A thumb roller sets an instrument's stirring speed through a small potentiometer. The potentiometer's bush is too slight to take a finger's push, so a separate part must fix it to its bracket and support the roller.

Measured along the shaft from the bracket's outer face:

- The bracket is 2 mm steel. A bush with M7 x 0.75 thread stands 5 mm out of it, and a 6 mm shaft 18 mm.
- The roller is hollow and reaches from 5 to 40.5 mm. Inside, 26 mm across is free, up to 32 mm from the bracket. Its central hub starts at 6 mm, is 9.8 mm across at 31 mm, surrounds the shaft and must turn freely.
- Push on the roller: 20 N, at its outer end.
- Tightened with an ordinary spanner before the roller is fitted.
- Splashes of methanol may reach it. 1,000 a year.

One piece does both jobs: the potentiometer's nut, drawn out into a sleeve. It is 31 mm long, so its mouth supports the hub well out towards the finger and still stops 1 mm short of the roller's inner limit.

The first 5.5 mm are tapped M7 x 0.75 for the bush. The rest is bored to 10 mm, which leaves the 9.8 mm hub 0.1 mm a side. A 0.5 mm chamfer at the mouth leads the hub in.

A push of 20 N at the roller's end gives 20 x 40.5 = 810 N mm at the bracket. The sleeve's broad end face, clamped to the steel, takes this moment.

The part is turned from hexagon bar, 14 mm across flats. The bar itself gives the spanner's faces, so nothing is milled, and the wall is still 2 mm at the middle of each flat, and 1.5 mm at the chamfered lip. Stainless 303 cuts freely and does not rust when splashed.

The part in FreeCAD (millimetres):

```python
"""Roller bearing."""

import math

import FreeCAD as App
import Part
from FreeCAD import Vector

BREAK = 0.5  # chamfer on turned edges
BEARING_AF, BEARING_L, BEARING_BORE, BEARING_NUT_L = 14, 31, 10, 5.5  # the potentiometer's nut, drawn out into a sleeve that carries the roller
POT_BUSH = 7


nut, bore = POT_BUSH / 2, BEARING_BORE / 2
corner = BEARING_AF / 2 / math.cos(math.radians(30))
points = [Vector(corner * math.cos(math.radians(60 * i)), corner * math.sin(math.radians(60 * i)), 0) for i in range(6)]
bearing = Part.Face(Part.makePolygon(points + points[:1])).extrude(Vector(0, 0, BEARING_L))
bearing = bearing.cut(Part.makeCylinder(nut, BEARING_L))  # M7 x 0.75
bearing = bearing.cut(Part.makeCylinder(bore, BEARING_L - BEARING_NUT_L, Vector(0, 0, BEARING_NUT_L)))
bearing = bearing.cut(Part.makeCone(bore, bore + BREAK, BREAK, Vector(0, 0, BEARING_L - BREAK)))

result = bearing.removeSplitter()
Part.show(result)
```
